We need 8,000 moving jaws a year for a clamp that grips steel posts, 22.2 to 50.8 mm round, in damp floor voids. Measured from the bolt's axis and the body's front face, the jaw is guided in a channel 11.5 wide and 16.5 tall, centred on the bolt, blocked 6.5 mm behind the face and open at 81; a slot 10 tall, open from 13 on, leads out through a wall that ends 9.75 beside the bolt. The body's own jaw has its tip about 16.5 mm behind the face and its hollow's floor at 11.3. A 5/16-18 bolt, 88.9 mm long under its head, sits on a 1.3 mm washer on the face and draws the jaw in with 8.5 kN; its last 1.4 mm is staked and can't enter a thread. The post pushes back with 5.2 kN, 34 mm beside the bolt; a 38.1 mm square one with 4.3 at 54.

The side load wants to cock the jaw, so its tongue is long: 37.5 mm, and 10.7 x 15.7 in section for 0.4 of play a side. Nose and heel are eased by 0.1 so that they bear on flats.

From the nose the bore is a plain lead 14 long, then 17.5 of thread, then a relief 8.5 across and 6 deep. The staked tip enters that relief, which opens the mouth to about 57 mm.

A neck 9.2 tall passes the slot and is backed by a gusset. The grip is a hollow of 68 mm radius, milled straight so that a round post bears along a line.

I cast it in sand without a core, in phosphor bronze, which stands the damp. Tongue, neck and grip are then milled. The neck is thinnest 11 mm beside the bolt, at 9.2 x 20.3 mm, and there it sees an estimated 190 MPa on a round post and 290 on the square one. Sand-cast phosphor bronze yields at about 130, so at full load the neck as drawn bends for good on both. Before it is made, the alloy must change to C95500, heat-treated to yield at 415; as cast it yields at 275, too little for the square post.

CAD program (OpenSCAD, mm):

```openscad
/*
Sliding jaw.

The origin lies on the bolt's axis, 16 mm behind the tongue's nose, and travels with the jaw.
+y points away from the body's front face; the finger reaches toward -x.
*/

$fn = 96;
eps = 0.01;

THREAD_D = 7.94;
DRAFT = 1.5;
EDGE_R = 1;
PLAY = 0.4;  // a side, between the cored channel and the milled tongue
ARM_W = 21.5;
WALL = 6;
CHANNEL_W = 11.5;
CHANNEL_H = 16.5;
SLOT_H = 10;
BOLT_X = -WALL - CHANNEL_W / 2;
JAW_H = 25.4;
JAW_ROOT = 14.5;
ROOT_GAP = 2;
JAW_GRIP_R = 68;
JAW_GRIP_END = -1.5;
JAW_TIP_R = 3.2;
JAW_BEVEL = 0.7;
JAW_SHOULDER = [-30, 17];
JAW_POINT = [-62.5, 1];
JAW_CAST_R = 90;  // cast flatter, which leaves stock to mill the grip straight
JAW_STOCK = 1.5;
ROOT_X = -ARM_W - ROOT_GAP - BOLT_X;
TONGUE_W = CHANNEL_W - 2 * PLAY;
TONGUE_H = CHANNEL_H - 2 * PLAY;
TONGUE_EDGE = 0.3;
NOSE = 16;  // the tongue before and behind the origin; on a 2 in post its heel is still in the arm
HEEL = 21.5;
EASE_L = 5;  // nose and heel are eased, so that the cocked tongue bears on two flats
EASE = 0.1;
NECK_H = SLOT_H - 2 * PLAY;
NECK_R = 1;
NECK_BLEND = 12;
GUSSET_L = 13;  // behind the finger
GUSSET_H = 11.5;
LEAD_D = 8.2;  // a plain bore leads the bolt to the thread
LEAD_L = 14;
RELIEF_D = 8.5;  // a plain bore in the heel takes the bolt's staked tip as the jaw opens
RELIEF_L = 6;

function heading(v) = atan2(v.y, v.x);

function arc(c, r, from, to, n = 60) =
    [for (i = [0:n]) let (a = from + (to - from) * i / n) c + r * [cos(a), sin(a)]];

// The center of an arc from a to b that bulges to the left.
function arc_center(a, b, r) =
    let (chord = b - a, half = norm(chord) / 2)
    (a + b) / 2 + [chord.y, -chord.x] / norm(chord) * sqrt(r * r - half * half);

// Where circles about a and b meet, to the right of the way from a to b.
function circles_meet(a, ra, b, rb) =
    let (
        d = norm(b - a),
        u = (b - a) / d,
        s = (ra * ra - rb * rb + d * d) / (2 * d)
    )
    a + s * u + sqrt(ra * ra - s * s) * [u.y, -u.x];

center = arc_center(JAW_POINT, [-TONGUE_W / 2, JAW_GRIP_END], JAW_GRIP_R);

// A convex outline in the parting plane, drawn up and down with draft and rounded edges.
module drafted(height) {
    steps = 12;
    round_z = height / 2 - EDGE_R;
    round_inset = round_z * tan(DRAFT) + EDGE_R / cos(DRAFT);
    hull() {
        linear_extrude(2 * eps, center = true) children();
        for (i = [0:steps]) {
            a = DRAFT + (90 - DRAFT) * i / steps;
            linear_extrude(2 * (round_z + EDGE_R * sin(a)), center = true)
                offset(delta = EDGE_R * cos(a) - round_inset)
                    children();
        }
    }
}

// The finger before its grip is milled.
module finger() {
    root = [ROOT_X + JAW_STOCK, -JAW_STOCK];
    cast_center = arc_center(JAW_POINT, root, JAW_CAST_R);

    // the back's arc runs on from the straight behind the shoulder
    straight = JAW_SHOULDER - [root.x, JAW_ROOT];
    inward = [-straight.y, straight.x] / norm(straight);
    chord = JAW_POINT - JAW_SHOULDER;
    back_r = (chord * chord) / (2 * (chord * inward));
    back_center = JAW_SHOULDER + back_r * inward;

    // the tip's round touches the back and the cast grip
    tip = circles_meet(back_center, back_r - JAW_TIP_R, cast_center, JAW_CAST_R + JAW_TIP_R);

    hull() {
        translate(tip) circle(JAW_TIP_R);
        polygon(concat(
            [root, [root.x, JAW_ROOT]],
            arc(back_center, back_r, heading(JAW_SHOULDER - back_center), heading(tip - back_center))
        ));
    }
}

// The curved finger, the block from which neck and tongue are milled, and a gusset between them.
module jaw_casting() {
    flank = TONGUE_W / 2 + JAW_STOCK;
    neck = ROOT_X + PLAY;
    tail = ROOT_X - GUSSET_L;

    drafted(JAW_H) finger();

    drafted(TONGUE_H + 2 * JAW_STOCK)
        offset(r = 1.5 * EDGE_R) offset(delta = -1.5 * EDGE_R)
            polygon([[-flank, -NOSE], [flank, -NOSE], [flank, HEEL], [neck, HEEL], [neck, -NOSE / 3]]);

    drafted(GUSSET_H)
        polygon([
            [0, JAW_ROOT / 2],
            [0, HEEL],
            [ROOT_X + JAW_STOCK, HEEL],
            [tail, JAW_ROOT],
            [tail, JAW_ROOT / 2]
        ]);
}

// The room before the jaw; its edge is the grip, which blends into the inner flank of the tongue's nose.
module jaw_front() {
    flank = -TONGUE_W / 2;
    blend_x = flank - NECK_BLEND;
    blend = [blend_x, center.y + sqrt(pow(JAW_GRIP_R - NECK_BLEND, 2) - pow(blend_x - center.x, 2))];
    turn = heading(blend - center);

    linear_extrude(2 * JAW_H, center = true)
        polygon(concat(
            arc(center, JAW_GRIP_R, heading(JAW_POINT - center), turn),
            arc(blend, NECK_BLEND, turn, 0),
            [
                [flank, EASE_L - NOSE],
                [flank + 2 * EASE, -EASE_L - NOSE],
                [JAW_POINT.x, -NOSE]
            ]
        ));
}

// The waste round the tongue, with a groove for each of the channel's lips.
module tongue_waste() {
    x = TONGUE_W / 2;
    y = TONGUE_H / 2;
    neck = NECK_H / 2;
    round_y = neck + NECK_R;
    cut_a = TONGUE_EDGE / NECK_R * 180 / PI;

    rotate([90, 0, 0])
        linear_extrude(4 * HEEL, center = true)
            for (side = [0, 1])
                mirror([0, side])
                    // the tongue's corners, and the ends of the neck's fillets, are chamfered
                    polygon(concat(
                        [[ROOT_X, JAW_H], [ROOT_X, round_y + TONGUE_EDGE]],
                        arc([ROOT_X + NECK_R, round_y], NECK_R, 180 + cut_a, 270, 20),
                        arc([-x - NECK_R, round_y], NECK_R, 270, 360 - cut_a, 20),
                        [
                            [-x, round_y + TONGUE_EDGE],
                            [-x, y - TONGUE_EDGE],
                            [-x + TONGUE_EDGE, y],
                            [x - TONGUE_EDGE, y],
                            [x, y - TONGUE_EDGE],
                            [x, -eps],
                            [ROOT_X + ARM_W, -eps],
                            [ROOT_X + ARM_W, JAW_H]
                        ]
                    ));
}

// the heel's ease
module heel_ease() {
    x = TONGUE_W / 2;
    linear_extrude(2 * JAW_H, center = true)
        polygon([
            [x + EASE, HEEL - 2 * EASE_L],
            [x + EASE, HEEL + EASE_L],
            [x - 2 * EASE, HEEL + EASE_L]
        ]);
}

// one of the grip's two bevels
module bevel() {
    translate([center.x, center.y, JAW_H / 2 - 2 * JAW_BEVEL])
        cylinder(
            h = 2 * JAW_BEVEL + eps,
            r1 = JAW_GRIP_R - JAW_BEVEL,
            r2 = JAW_GRIP_R + JAW_BEVEL + eps,
            $fn = 360
        );
}

difference() {
    jaw_casting();
    tongue_waste();
    jaw_front();
    heel_ease();
    bevel();
    mirror([0, 0, 1]) bevel();

    // 5/16-18 UNC behind the lead
    translate([0, -NOSE - eps, 0]) rotate([-90, 0, 0]) {
        cylinder(h = NOSE + HEEL + 2 * eps, d = THREAD_D);
        cylinder(h = LEAD_L + eps, d = LEAD_D);
    }

    // the relief for the staked tip
    translate([0, HEEL - RELIEF_L, 0]) rotate([-90, 0, 0])
        cylinder(h = RELIEF_L + eps, d = RELIEF_D);
}
```
